This part links a walking robot's foot to the front end of the ankle's roll axle, about which the foot tilts by 20° either way. Measured from that axis and from the part's rear plane, a 6804 bearing (20 × 32 × 7) sits 1.5 to 8.5 mm ahead of the plane and must float 0.5 mm each way. An encoder cap closes it from the front, with a 32 mm spigot 1 mm long, a 58 mm flange and three M3 screws on a 50 mm circle, one of them straight below the axis. The spigot has a 0.5 mm chamfer, and centres the encoder over the axle's magnet. Below lies the foot's base, 84 mm wide, between 92 and 102 mm under the axis; its end stands 2 mm ahead of the plane and has M5 threads 22 mm to either side, at mid-thickness. The floor pushes up with 1,300 N at most. The shin's cover leaves an opening 116 mm wide, whose sides end about level with the axis at the part's rear plane when the foot is level. Twenty a year are needed, for dry indoor use.

The load runs straight from the base up to the bearing, so a flat plate does the job. It is 10 mm thick, which holds the 7 mm bearing, its float and a 1 mm lip behind it. I mill it from 7075-T6 from both faces.

The bearing's bore is 32 mm and 9 mm deep from the front, with 29 mm through the lip. Its lead-in is only 0.2 mm, which with the spigot's 0.5 mm chamfer leaves 0.3 mm to guide the spigot. A lead-in of 0.5 mm would use up the spigot's whole 1 mm, and the cap could shift by the 0.2 mm play of its screws. A head of 31.5 mm radius leaves 5 mm of metal outside the cap's threads.

At the bottom the plate widens to 84 mm, like the base. A 2 mm step in its rear face stands on the base, so 1,300 N press on about 82 × 2 mm, or 8 MPa, and the two M5 screws only clamp.

In between, four triangular windows save weight and leave a crossed truss with 5.6 mm bars. The outer strips are at least 11 mm wide: 1,300 / (2 × 11 × 10) = 6 MPa.

CAD program (build123d, mm):

```python
"""Ankle yoke front, drawn upside down: the roll axis is the y axis, the foot's base lies toward +z and the front looks to -y. The part's rear plane is y = -58."""

import math
from collections import namedtuple
from build123d import *

Thread = namedtuple("Thread", "pitch clear head key sink")
M = {2: Thread(0.4, 2.4, 3.8, 1.5, 4.4), 2.5: Thread(0.45, 2.9, 4.5, 2, 5.2), 3: Thread(0.5, 3.4, 5.5, 2.5, 6.2), 4: Thread(0.7, 4.5, 7, 3, 7.8),
     5: Thread(0.8, 5.5, 8.5, 4, 9.5), 6: Thread(1, 6.6, 10, 5, 11), 8: Thread(1.25, 9, 13, 6, 14)}
LEAD = 0.2   # lead-in chamfer of the bearing's seat; a larger one would leave the cap's short spigot unguided
PLATE = 10
BEARINGS = {"6800": (10, 19, 5), "6802": (15, 24, 5), "6804": (20, 32, 7)}
BEARING_LIP = 1.5
BEARING_FLOAT = 0.5
Cap = namedtuple("Cap", "name bearing flange_d pcd screws cup_d length")
LEG_CAP = Cap("Encoder cap", "6804", 58, 50, 3, 39, 22)
SHOULDER_CAP = Cap("Shoulder cap", "6804", 108, 97, 8, 44, 22)
YOKE_FRONT, YOKE_RISE, YOKE_STEP, YOKE_SCREWS = 58, 92, 2, (-22, 22)
ANKLE_YOKE_HALF = 42
CAP_INNER_PCD = 52
UP = (0, 0, 1)
OUT = (1, 0, 0)
BACKWARD = (0, 1, 0)
FORWARD = (0, -1, 0)
BENEATH = (Align.CENTER, Align.CENTER, Align.MAX)
CENTRE = [(0, 0)]


def frame(origin, z=UP, x=None):
    """A place on a face: z points out of it. Unless given, x is the model's x, or y on a face that looks along x."""
    return Location(Plane(origin, x_dir=x or (BACKWARD if z[0] else OUT), z_dir=z))


def ring_of(pcd, count, start=0):
    return [(pcd / 2 * math.cos(a), pcd / 2 * math.sin(a)) for a in (math.radians(start + 360 * k / count) for k in range(count))]


def band(circles, inset=0.0):
    """The face inside a band drawn anticlockwise round circles (x, y, radius)."""
    circles = [(Vector(x, y), r - inset) for x, y, r in circles]
    normals = []
    for (a, ra), (b, rb) in zip(circles, circles[1:] + circles[:1]):
        normals.append(math.atan2((b - a).Y, (b - a).X) - math.acos((ra - rb) / (b - a).length))
    on = lambda k, angle: circles[k][0] + Vector(math.cos(angle), math.sin(angle)) * circles[k][1]
    edges = []
    for k, leave in enumerate(normals):
        sweep = (leave - normals[k - 1]) % math.tau
        edges += [Edge.make_three_point_arc(on(k, leave - sweep), on(k, leave - sweep / 2), on(k, leave)), Edge.make_line(on(k, leave), on((k + 1) % len(circles), leave))]
    return Face(Wire(edges))


def outline(corners, radius=0):
    """A polygon of corners (x, y) or (x, y, radius)."""
    with BuildSketch(mode=Mode.PRIVATE) as sketch:
        points = [c[:2] for c in corners]
        area = sum(a[0] * b[1] - a[1] * b[0] for a, b in zip(points, points[1:] + points[:1]))
        Polygon(*points[::1 if area > 0 else -1], align=None)
        for c in corners:
            if r := c[2] if len(c) > 2 else radius:
                fillet(sketch.vertices().sort_by_distance((c[0], c[1], 0))[0], r)
    return sketch.face()


def oblong(x0, x1, y0, y1, radius=0):
    return outline([(x0, y0), (x1, y0), (x1, y1), (x0, y1)], radius)


def prism(face, axis, start, end):
    """A face drawn in (y, z), (x, z) or (x, y), run along axis "x", "y" or "z"."""
    plane, way = {"x": (Plane.YZ, Vector(OUT)), "y": (Plane.XZ, Vector(BACKWARD)), "z": (Plane.XY, Vector(UP))}[axis]
    return Solid.extrude(Pos(way * start) * (plane * face), way * (end - start))


def pad(face, axis, start, end):
    add(prism(face, axis, start, end))


def pocket(face, axis, start, end):
    add(prism(face, axis, start, end), mode=Mode.SUBTRACT)


def holes(at, points, d, depth, mode=Mode.SUBTRACT):
    with Locations(*[at * Pos(*p) for p in points]):
        Cylinder(d / 2, depth, align=BENEATH, mode=mode)


def tapped(at, points, m, depth, through=False):
    """Threads at their major diameter; a blind one is drilled three pitches deeper."""
    holes(at, points, m, depth)
    if not through:
        holes(at, points, m - M[m].pitch, depth + 3 * M[m].pitch)


def seat(at, d, depth):
    """An H7 bore with its lead-in."""
    holes(at, CENTRE, d, depth)
    with Locations(at):
        Cone(d / 2, d / 2 + LEAD, LEAD, align=BENEATH, mode=Mode.SUBTRACT)


def cap_points(cap):
    return ring_of(cap.pcd, cap.screws) + ring_of(CAP_INNER_PCD, 2, 90) * (cap is SHOULDER_CAP)


def bearing_seat(face, cap):
    """The outer ring floats between a lip and the cap's spigot: another bearing, at the axle's rear end, locates the joint."""
    outside = BEARINGS[cap.bearing][1]
    seat(face, outside, PLATE - BEARING_LIP + BEARING_FLOAT)
    holes(face, CENTRE, outside - 3, PLATE)
    tapped(face, cap_points(cap), 3, PLATE, through=True)


YOKE_TOP = YOKE_RISE + PLATE
YOKE_POINTS = [(x, YOKE_RISE + PLATE / 2) for x in YOKE_SCREWS]
YOKE_BEARING = frame((0, -YOKE_FRONT - PLATE, 0), FORWARD, UP)


def yoke_plate(y, way, radius, half, hole=M[5].clear):
    """A plate whose rear face is at y, with a crossed truss and a step for the foot's base."""
    pad(band([(0, 0, radius), (half - 2, YOKE_TOP - 2, 2), (2 - half, YOKE_TOP - 2, 2)]), "y", y, y + way * PLATE)
    pocket(oblong(-60, 60, YOKE_RISE, YOKE_TOP + 1), "y", y, y + way * YOKE_STEP)
    low, high, wide, middle, bar = 45, 87, 25, 66, 4
    for corners in ([(bar - wide, high), (wide - bar, high), (0, middle + bar)], [(bar - wide, low), (wide - bar, low), (0, middle - bar)],
                    [(wide, low + bar), (wide, high - bar), (bar, middle)], [(-wide, low + bar), (-wide, high - bar), (-bar, middle)]):
        pocket(outline(corners, 1.7), "y", y, y + way * PLATE)
    holes(frame((0, y + way * PLATE, 0), (0, way, 0)), [(x, -way * z) for x, z in YOKE_POINTS], hole, PLATE)


half = ANKLE_YOKE_HALF

with BuildPart() as plate:
    yoke_plate(-YOKE_FRONT, -1, 31.5, half)
    bearing_seat(YOKE_BEARING, LEG_CAP)

result = plate.part
```
